- Straightens the middle joint of a prosthetic finger when the cord that bends it goes slack.
- It sits round the joint's axis in a pocket of 8.2 mm, 4.4 mm deep; a 5.53 mm bush runs through the middle.
- Fixed end: a 0.8 mm hole in the pocket's floor, 2.2 mm deep, at 3.55 mm radius on the finger's back.
- Moving end: the next link's cheek, 4.5 mm above the floor and 1.8 mm thick. It has a 1.4 mm slot at the same radius, a quarter turn away on the knuckle side when the finger is straight.
- At least 3 N mm with the finger straight; the joint bends up to 99 degrees.
- The motor works against it, so it should stay soft.
- 1,200 a year, under a glove, exposed to some sweat.

The pocket asks for a torsion spring, and sweat for stainless wire. I coil 0.5 mm spring steel 301 so that it sits at a mean diameter of 7.1 mm with the finger straight. That leaves 0.3 mm to the pocket's wall and 0.5 mm to the bush.

The quarter turn between the legs allows 4.75 or 5.75 turns, and I take the larger for softness. The coil is then 3.7 mm long, inside the 4.4 mm. Its rate is 190,000 × 0.5⁴ / (64 × 7.1 × 5.75) = 4.5 N mm per radian. Wound up by 55 degrees at assembly, it gives about 4.4 N mm with the finger straight and 12 N mm at full bend, where the wire sees roughly 1,050 MPa. Fatigue life is to be tested.

The model shows the spring as it sits with the finger straight, already wound up. Coiled to that shape, it would give nothing there, against the 3 N mm needed. The free spring must be coiled with 55 degrees less: 5.6 turns on a mean diameter of 7.3 mm, with the legs 145 degrees apart.

It is wound left-handed, so bending the finger tightens the coil. Both legs turn out along the axis and slip into hole and slot without any fastener.

The model, in build123d:

```python
"""Return spring. A left-hand torsion spring along z; both legs are bent out along its axis. The moving leg is at -z.

Drawn as it sits with the finger straight, wound up by 55 degrees; the free spring has 5.6 turns.
The pocket's floor is at z = 3.8, the knuckle lies toward -x, and the finger's back toward -y.
"""

import math
from build123d import *

COIL_R = 3.55
COIL_WIRE = 0.5
COIL_TURNS = 5.75
COIL_PITCH = 0.56
COIL_LEG = 1.7
COIL_BEND = 0.6
Z = Vector(0, 0, 1)


def polar(r, degrees, about=(0, 0)):
    return about[0] + r * math.cos(math.radians(degrees)), about[1] + r * math.sin(math.radians(degrees))


COIL_OFFSET = math.degrees(math.atan(COIL_BEND / COIL_R))  # the legs stand this far beyond the coil's ends
COIL_START, COIL_WRAP = 180 - COIL_OFFSET, 360 * COIL_TURNS - 2 * COIL_OFFSET

steps = round(COIL_WRAP / 15)
coil = [Vector(*polar(COIL_R, COIL_START - COIL_WRAP * k / steps), COIL_PITCH * COIL_WRAP / 360 * k / steps) for k in range(steps + 1)]

def leg(end, onward, up):
    bend = [end + (onward * math.sin(a) + up * (1 - math.cos(a))) * COIL_BEND for a in map(math.radians, (30, 60, 90))]
    return bend + [bend[-1] + up * (COIL_LEG * k / 5) for k in range(1, 6)]

points = leg(coil[0], Vector(*polar(1, COIL_START + 90)), -Z)[::-1] + coil + leg(coil[-1], Vector(*polar(1, COIL_START - COIL_WRAP - 90)), Z)
with BuildPart() as part:
    with BuildLine() as path:
        Spline(*points, tangents=(Z, Z))
    with BuildSketch(Plane(points[0])):
        Circle(COIL_WIRE / 2)
    sweep(path=path.line)

result = part.part
```
